If a robot's control fails, its swinging arm must run against a fixed post. This part sits under the arm and meets the post's rubber pads. Datum: swing axis, and the arm's underside as z = 0; mm.

- Arm: cast aluminium, with a floor 10 thick. A solid boss on it, 54 across at its foot and 40 at its top, makes it 36 thick, centred 135 from the axis.
- Post: pads 20 long and 16 high, centred at radius 134, from z = -5 to -21. Their faces lie in radial planes, 8° either side of the post's centre.
- Contact must come with the part's centre 16° from the post's, from either side.
- Inward, a fixed collar of radius 121. Below, free to z = -36.
- The drive pushes with up to 660 N m, about 5 kN here, and blows come on top, until the post bends at about 30 kN.
- A 6 mm setting pin passes radially through the part at z = -8.
- 300 a year.

Sixteen degrees between centres, less the pad's eight, leaves eight for this part. Both sides are therefore radial planes at ±8°, and the pads land flat from either direction. That makes a wedge about 38 mm wide at its middle and 22 long, starting at radius 124, 3 mm outside the collar. It reaches down to z = -21 and so covers the pad's full height.

Screws alone should not take a side blow. I let the wedge 12 mm into the arm's boss. There the flat of its side, less corner rounds and chamfer, presses on the aluminium with 5,000 / (16 × 11.5) = 27 MPa, and the two M8 screws only resist tilt. They go in from below, with their heads sunk 9 mm.

A blow is harder on the pocket, and sets its depth. With the wedge only 7 mm in, the 30 kN that bend the post would press with 30,000 / (16 × 6.5) = 288 MPa. Sand-cast A356-T6 yields at about 165, so the arm would be crushed before the post gives. At 12 mm it is 30,000 / (16 × 11.5) = 163 MPa, of which the screws' grip takes a share.

I ask the arm's designer for a pocket 12 deep, with threads 17 deep from its floor. The screws are M8 × 40 and reach 16 into them. The drilled holes then end, point and all, about 35 above the arm's underside, just inside the boss's 36.

Steel C45 milled from bar suits 300 simple blocks and keeps its edges under blows. The upper edge has a 0.5 mm chamfer to enter the pocket. The pin hole is reamed, since it sets the arm's zero.

CAD program (OpenSCAD, mm):

```openscad
// Shoulder lug. x = 0 is its middle, 135 from the swing axis; z = 0 is the arm's underside.

$fn = 96;

SHOULDER_STOP_AT = 164;
ZERO_PIN = 6;  // pushed through both links of an axis while its encoder is set
LEAD_IN = 0.5;
CLEAR_8 = 9;  // ISO 273
SHOULDER_ZERO_Z = 279;
ARM_Z = [287, 387];
STOP_SINK_D = 14;
STOP_LEAN = (180 - SHOULDER_STOP_AT) / 2;  // the pads' faces and the lug's sides are radial
LUG_X = 135;
LUG_LENGTH = 22;
LUG_HEIGHT = 21;
LUG_ROUND = 3;
LUG_SUNK = 12;  // into the arm's pocket, whose side takes the blow that bends the post
LUG_SCREWS = [[0, -9], [0, 9]];
LUG_SINK = 9;
eps = 0.01;

function half_width(x = 0) = lean(LUG_X + x, STOP_LEAN);

function lean(height, angle) = height * tan(angle);

// The plan of a stop, about its middle.
module wedge(inset = 0) {
    x = LUG_LENGTH / 2;
    offset(r = LUG_ROUND - inset)
        offset(delta = -LUG_ROUND)
            polygon([
                [-x, -half_width(-x)],
                [x, -half_width(x)],
                [x, half_width(x)],
                [-x, half_width(-x)]
            ]);
}

module hole(d, z0, z1, at = [[0, 0]]) {
    for (p = at)
        translate([p[0], p[1], z0])
            cylinder(d = d, h = z1 - z0);
}

difference() {
    translate([0, 0, -LUG_HEIGHT])
        hull() {
            linear_extrude(LUG_HEIGHT + LUG_SUNK - LEAD_IN)
                wedge();
            linear_extrude(LUG_HEIGHT + LUG_SUNK)
                wedge(LEAD_IN);
        }
    hole(CLEAR_8, -LUG_HEIGHT - eps, LUG_SUNK + eps, LUG_SCREWS);
    hole(STOP_SINK_D, -LUG_HEIGHT - eps, LUG_SINK - LUG_HEIGHT, LUG_SCREWS);
    translate([0, 0, SHOULDER_ZERO_Z - ARM_Z[0]])
        rotate([90, 0, 90])
            hole(ZERO_PIN, -LUG_LENGTH, LUG_LENGTH);
}
```
